This is the fixed half of the upper door hinge on an outdoor wall cabinet. It carries the door, about 9 kg, and stops it at 120°. We need 200 a year.

The datum is the vertical hinge axis, 15 mm in front of the cabinet's flat stainless frame and 10 mm in from its left side, seen from the front.

- A bronze bush, 10.04 mm across, is pressed in 8.5 mm deep from above. Its 15 mm flange rests at height 0.
- At -12 mm a 15 mm thrust washer presses upward with 1.6 kN, to brake the door.
- The door's half turns above +1 mm. At 120° its flat flank lies 10 mm from the axis, facing rearward and 30° inboard.
- Someone may push the open door with 30 N, 690 mm from the axis. Let this stop take it all.

With the door shut, its skin is 8 mm in front of the axis. Its gasket starts 13 mm inboard, and 11 mm in front of the frame. Nothing gets repainted, at -25 to 45 °C.

The stop sets the shape. A push of 30 N at 690 mm makes 21 N·m. The pressure on the step grows from zero at the axis to its edge at 7.5 mm, so it acts at 5 mm, with 4.2 kN. Over a contact 19 mm high it peaks at 4,200 / (½ × 7.5 × 19) = 59 MPa, which solid 304 bears easily.

The block leans 30° inboard. Its step thus meets the door's flank squarely at 120° and passes the force back into the frame. The foot is cut aslant, 17 × 32 mm, to lie flat on the frame for welding.

The eye is 12 mm tall and 15 mm across, like the flange and washer that bear on it. Round the chamfered mouth of the 10 mm bore that leaves 71 mm², so the brake's 1.6 kN gives 23 MPa. A 0.8 mm chamfer leads the bush in.

Outline, bore and stop face are milled in one set-up, so the stop angle stays true to the axis. Stainless 304 welds to the frame and needs no paint.

The part in FreeCAD (millimetres):

```python
"""Upper hinge block. Its slanted foot is welded on the frame. The eye holds the bush, and the step behind it stops the door. Drawn with y along the block, which on the cabinet points 30° inboard of straight back."""

import math
import FreeCAD as App
import Part
from FreeCAD import Vector

DOOR_STOP = 120
HINGE_R, HINGE_IN, HINGE_Y = 7.5, 10, 15  # the eye, and its axis from the side wall and from the frame
EYE_H = 12
STOP_H = 20
HINGE_LEAN = DOOR_STOP - 90
BUSH_D = 10
BORE_LEAD = 0.8  # chamfer at the upper mouth of the bore


def slope(degrees):
    return math.tan(math.radians(degrees))


reach, rise = HINGE_Y / math.cos(math.radians(HINGE_LEAN)), HINGE_R * slope(HINGE_LEAN)
eye = Part.Arc(Vector(-HINGE_R, 0, -EYE_H), Vector(0, -HINGE_R, -EYE_H), Vector(HINGE_R, 0, -EYE_H)).toShape()
foot = Part.makePolygon([
    Vector(HINGE_R, 0, -EYE_H),
    Vector(HINGE_R, reach + rise, -EYE_H),
    Vector(-HINGE_R, reach - rise, -EYE_H),
    Vector(-HINGE_R, 0, -EYE_H),
])
block = Part.Face(Part.Wire([eye] + foot.Edges)).extrude(Vector(0, 0, EYE_H + STOP_H))
block = block.cut(Part.makeBox(2 * HINGE_IN, 2 * HINGE_IN, STOP_H, Vector(-HINGE_IN, -HINGE_IN, 0)))
block = block.cut(Part.makeCylinder(BUSH_D / 2, EYE_H, Vector(0, 0, -EYE_H)))
block = block.cut(Part.makeCone(BUSH_D / 2, BUSH_D / 2 + BORE_LEAD, BORE_LEAD, Vector(0, 0, -BORE_LEAD)))

result = block
Part.show(result)
```
